Two upright steel plates, 12 mm thick and 27 mm apart, form the beam that carries a track's wheels. When the track scrubs sideways, the plates must bend as one, so pieces are wanted between them along the upper and lower edges. Each piece passes about 30 kN of shear along the beam. At the tightest, 220 mm of length is free between wheel hubs. Each piece's middle lies 12 mm inside the lower edge or deeper inside the upper one, where a welder must still reach it. The beam runs in mud. The yearly number is 144.

Apart, two 12 mm plates are weak sideways. Joined at 27 mm, their stiffness can rise from 2 × 12³ to 51³ − 27³, up to 33 times. That needs only small flat bars, welded along both long edges.

I make each 200 mm long, which leaves 10 mm to the hub at each end of the tightest place, and 8 mm thick. Along the lower edge its outer face then lies 8 mm inside the beam, a ledge that holds a fillet weld. The 30 kN of shear puts 19 MPa on 200 × 8 mm, so thickness serves the welding more than the load. The width is the 27 mm gap itself. They are plain rectangles in S355, the beam's own grade, nested on the laser; at 144 a year a hole or a chamfer would be work for nothing.

The model, in CadQuery:

```python
"""Beam spacer."""

import cadquery as cq

BEAM_GAP = 27
BEAM_SPACER = (200, BEAM_GAP, 8)  # welded between the beams, so that they bend sideways as one

result = cq.Workplane("XY").box(*BEAM_SPACER)
```
